Design the standard cooling fin for the centre of a ducted processor heatsink. Each heatsink has 18, so we need 1.8 million a year.

Measure from the middle of the foot, u along the air and v up. The foot rests on a flat metal base. Three 6 mm heat pipes lie half sunk in that base, with axes at u = −9, 0, 9 and v = 0.5. Their upper legs cross the fin at u = −31, 0, 31 and v = 35. Base and upper pipes both feed it heat, about 4.5 W per fin. The pipes hold sealed water and must stay below 200 °C during joining.

Fins stand 2.45 mm apart, must keep that spacing themselves, and must not come apart in handling. Air runs between them and should not escape upward. The duct allows 106 mm along the air and has its roof at v = 61.2.

Heat arrives at the foot and at 35 mm, so no point is more than about 25 mm in height from a feed. That lets 0.4 mm aluminium 1050-H14 serve at 60 mm high and 103 mm long.

Three collars with 6.2 mm bores, 1 mm high, give solder a longer grip on the upper pipes than the bare sheet edge. A 2.3 mm hole above each holds a solder rod. Arches 6.2 mm wide clear the lower pipes.

Foot and top are folded 2.55 mm wide, and 2.05 mm at their ends. The wide part bears on the next fin's rounded fold, which sets the 2.45 mm pitch, and the top closes the channel, but for two 3 mm vents and a slit of about 0.5 mm along the narrow ends. Three tongues at the top and two at the foot, 1.5 mm wide, go through 1.6 mm eyes in the next fin and are clinched. The middle arch leaves no room for a third at the foot.

At 1.8 million a year a progressive die pays. Nickel plating makes the aluminium solderable.

The part in FreeCAD (millimetres):

```python
"""Middle fin."""

import math

import FreeCAD as App
import Part
from FreeCAD import Vector

pipe_d = 6
bore = pipe_d + 0.2  # of arches and collars, with room for solder
low_pitch, low_h = 9, 0.5  # the lower legs stay round
high_pitch, high_h = 31, 35
SIDES = (-1, 0, 1)
fin_t, fin_h, fin_pitch, fin_r = 0.4, 60, 2.45, 3
long_l, short_l = 103, 85
fold_r = fin_t
fold = fold_r + fin_t
flange_w = fin_pitch + 0.1  # it bears on the next fin's rounded fold
end_w = 2.05  # the flanges' ends, narrow as on the outer fins, which stand beside screws
collar_h = 1
solder_d, solder_h = 2.3, high_h + 5.3
vent_w, vent_at, sill = 3, 30, fin_h - 1
notch_w, notch_depth, notch_at = 2, 0.3, (9, fin_h - 9)  # where the fin hung on its strip
top_lock, foot_lock, eye_w, eye_l = 38.5, 27, 1.6, 1.6
hook_w, hook_h = 1.5, 1.4
relief_l, relief_w = 3, 0.3
TOP_LOCKS = [side * top_lock for side in SIDES]
FOOT_LOCKS = [-foot_lock, foot_lock]  # the foot's middle one is lost where the middle pipe passes
RELIEF = [(-hook_w / 2, -relief_w), (hook_w / 2, -relief_w), (hook_w / 2 + relief_l, 0), (-hook_w / 2 - relief_l, 0)]


def folded_block(inset, radius):
    block = Part.makeBox(long_l, fin_h - 2 * inset, flange_w, Vector(-long_l / 2, inset, inset))
    folds = [e for e in block.Edges if e.BoundBox.XLength > long_l / 2 and e.BoundBox.ZMax < flange_w / 2]
    return block.makeFillet(radius, folds)


# Lies flat: x along the air, y up from the foot, z toward the next fin.
# Foot, web and top flange
part = folded_block(0, fold).cut(folded_block(fin_t, fold_r))

# Outline, arches and solder holes
outline = Part.makeBox(long_l, fin_h - fold, flange_w, Vector(-long_l / 2, 0, 0))
corners = [e for e in outline.Edges if e.BoundBox.ZLength > flange_w / 2 and e.BoundBox.YMin > fin_h / 2]
outline = outline.makeFillet(fin_r, corners)  # the arc ends at the fold
outline = outline.fuse(
    Part.makeBox(long_l - 2 * fin_r, fin_h, flange_w, Vector(-long_l / 2 + fin_r, 0, 0))
).removeSplitter()
openings = []
for side in (-1, 1):
    for y in notch_at:
        corner = Vector(side * long_l / 2 - notch_depth, y - notch_w / 2, 0)
        openings.append(Part.makeBox(2 * notch_depth, notch_w, flange_w, corner))
    openings.append(Part.makeBox(vent_w, fin_h - sill, flange_w, Vector(side * vent_at - vent_w / 2, sill, 0)))
for side in SIDES:
    # arches over the lower pipe legs
    x = side * low_pitch
    left, right = x - bore / 2, x + bore / 2
    arch = Part.Wire([
        Part.LineSegment(Vector(left, -low_h, 0), Vector(right, -low_h, 0)).toShape(),
        Part.LineSegment(Vector(right, -low_h, 0), Vector(right, low_h, 0)).toShape(),
        Part.Arc(Vector(right, low_h, 0), Vector(x, low_h + bore / 2, 0), Vector(left, low_h, 0)).toShape(),
        Part.LineSegment(Vector(left, low_h, 0), Vector(left, -low_h, 0)).toShape(),
    ])
    openings.append(Part.Face(arch).extrude(Vector(0, 0, flange_w)))
    openings.append(Part.makeCylinder(solder_d / 2, flange_w, Vector(side * high_pitch, solder_h, 0)))
for opening in openings:
    outline = outline.cut(opening)
part = part.common(outline)

# The flanges' narrower ends
end_l = (long_l - short_l) / 2
for x in (-long_l / 2, short_l / 2):
    part = part.cut(Part.makeBox(end_l, fin_h, flange_w, Vector(x, 0, end_w)))

# Collars round the upper pipe legs
upper_legs = [(side * high_pitch, high_h) for side in SIDES]
for x, y in upper_legs:
    part = part.fuse(Part.makeCylinder((bore + fin_t) / 2, collar_h, Vector(x, y, fin_t)))
    part = part.cut(Part.makeCylinder(bore / 2, fin_t + collar_h, Vector(x, y, 0)))

# Zip locks in both flanges
back = fin_pitch + 2 * fin_t
diagonal = math.sqrt(0.5)
for edge, inward, locks in ((0, 1, FOOT_LOCKS), (fin_h, -1, TOP_LOCKS)):
    for x in locks:
        eye = Part.makeBox(eye_w, fold, eye_l, Vector(x - eye_w / 2, min(edge, edge + inward * fold), 0))
        relief = Part.Face(
            Part.makePolygon([Vector(x + dx, edge, flange_w + dz) for dx, dz in RELIEF + RELIEF[:1]])
        ).extrude(Vector(0, inward * fin_t, 0))

        # the tongue's corners and the middles of its two bends, as depth from the edge and height
        p1, p2, outer, p3, p4, p5, p6, inner, p7, p8 = [
            Vector(x - hook_w / 2, edge + inward * depth, z)
            for depth, z in (
                (0, eye_l),
                (0, back - fold),
                (fold - fold * diagonal, back - fold + fold * diagonal),
                (fold, back),
                (hook_h, back),
                (hook_h, back - fin_t),
                (fold, back - fin_t),
                (fold - fold_r * diagonal, back - fold + fold_r * diagonal),
                (fin_t, back - fold),
                (fin_t, eye_l),
            )
        ]
        profile = Part.Wire([
            Part.LineSegment(p1, p2).toShape(),
            Part.Arc(p2, outer, p3).toShape(),
            Part.LineSegment(p3, p4).toShape(),
            Part.LineSegment(p4, p5).toShape(),
            Part.LineSegment(p5, p6).toShape(),
            Part.Arc(p6, inner, p7).toShape(),
            Part.LineSegment(p7, p8).toShape(),
            Part.LineSegment(p8, p1).toShape(),
        ])
        tongue = Part.Face(profile).extrude(Vector(hook_w, 0, 0))
        part = part.cut(eye).cut(relief).fuse(tongue)

result = part.removeSplitter()
Part.show(result)
```
